Folding drone arms turn in the hub's two plates. Your part is the bearing between an arm and one plate, 200 a year.

Measure from the arm's lug face. The lug is tapped M3 and is 4.95 mm thick; behind it run electric leads, which a screw end must not touch. The screw is an M3 x 8 button head, 1.65 mm high. The plate is aluminium, 2 mm thick, with a 6.0 mm hole. The arm floats slightly between its plates, so the plate's outer face can lie anywhere from 2.0 to 2.1 mm. The part must keep the plate from coming off without ever clamping it. The next neighbour starts 6.5 mm from the lug.

The arm swings 57 degrees by hand at each packing. In flight the pivot takes about 32 N sideways. Dry outdoor use.

A small round part that rubs in an aluminium hole and lives outdoors suits stainless steel. Grade 303 cuts freely, so it is turned from bar, drilled and parted off in one chucking, then passivated.

The journal is 5.95 mm in the 6.0 mm hole. Its length is 2.1 mm, equal to the farthest position of the plate's face. The screw therefore clamps the bush to the lug and never the plate.

A flange of 9 mm keeps the plate on. It is 1.4 mm thick, which makes 3.5 mm in all and leaves 4.5 mm of an exact 8 mm screw in the 4.95 mm lug. The screw sets this thickness: an M3 x 8 may be up to 8.29 mm long, and with a flange of 1 mm its tip would stand 0.24 mm out of the lug, where it could chafe the leads. With 1.4 mm the longest screw ends 0.16 mm inside the lug. With the screw's head the stack ends at 5.15 mm, clear of the neighbour.

The bore is 3.1 mm, close on the screw, so that the bush sits central. A 0.3 mm chamfer on the small end leads it into the plate.

The model, in CadQuery:

```python
"""Pivot bush. Screwed to the arm's lug, it turns in the plate; z = 0 is its face on the lug."""

import cadquery as cq

BUSH_D = 5.95
BUSH_L = 2.1
BUSH_BORE = 3.1
BUSH_EDGE = 0.3
BUSH_FLANGE_D = 9
BUSH_FLANGE_T = 1.4  # keeps the tip of the longest M3 x 8 inside the lug

bush = (
    cq.Workplane("XY")
    .circle(BUSH_D / 2)
    .extrude(BUSH_L)
    .faces("<Z")
    .chamfer(BUSH_EDGE)
    .faces(">Z")
    .workplane()
    .circle(BUSH_FLANGE_D / 2)
    .extrude(BUSH_FLANGE_T)
    .faces(">Z")
    .workplane()
    .hole(BUSH_BORE)
)

result = bush
```
